- Purpose: stand a small camera upright on a holder in a robot's tower, so that it looks up at a mirror and can be turned before it is clamped.
- Holder: 15 mm thick, with a 12 mm through hole on the mirror's axis. An M4 screw presses on the part from the side, at half the holder's thickness.
- Camera: 72 g, with an 18 mm round foot and an M3 socket 9 mm deep in its middle. An M3 × 30 socket screw comes up from below.
- The camera's foot sits 8 mm above the holder.
- Load: the camera at 2 g, 1.4 N.
- Indoors, dry. Yearly need: 30.

Turning and clamping call for a round spigot, and the camera needs a wider seat, so the stem is a stepped round piece with a hole through it.

The spigot is 11.9 mm in the 12 mm hole, loose enough to turn by hand. It is 15 mm long and ends flush with the holder's underside. The M3 screw's head then bears there. Above it a head of 24 mm supports the camera's whole foot and rests on the holder, which sets the height at 8 mm.

The stem is 23 mm long in all, so the M3 × 30 screw reaches 7 mm into the 9 mm socket and does not bottom. The 3.4 mm bore clears it.

I turn it from nylon rod and part it off. The load is tiny, and nylon gives a little under the clamp screw's tip, which helps it hold. A 0.5 mm chamfer leads the spigot in.

The model, in CadQuery:

```python
"""Camera stem."""

import cadquery as cq

CLEAR = {3: 3.4, 4: 4.5, 5: 5.5, 6: 6.6, 8: 9}
LEAD_IN = 0.5
HOLDER_T = 15
STEM_D, STEM_H, STEM_SPIGOT = 24, 8, 12


def turned(profile):
    """A round piece about Z from the corners (diameter, z) of its half section."""
    points = [(diameter / 2, z) for diameter, z in profile]
    return cq.Workplane("XZ").polyline(points).close().revolve(360, (0, 0), (0, 1))


STEM_OUTSIDE = [(STEM_SPIGOT - 1.1, 0), (STEM_SPIGOT - 0.1, LEAD_IN), (STEM_SPIGOT - 0.1, HOLDER_T), (STEM_D, HOLDER_T), (STEM_D, HOLDER_T + STEM_H)]

stem = turned([(CLEAR[3], 0)] + STEM_OUTSIDE + [(CLEAR[3], HOLDER_T + STEM_H)])

result = stem
```
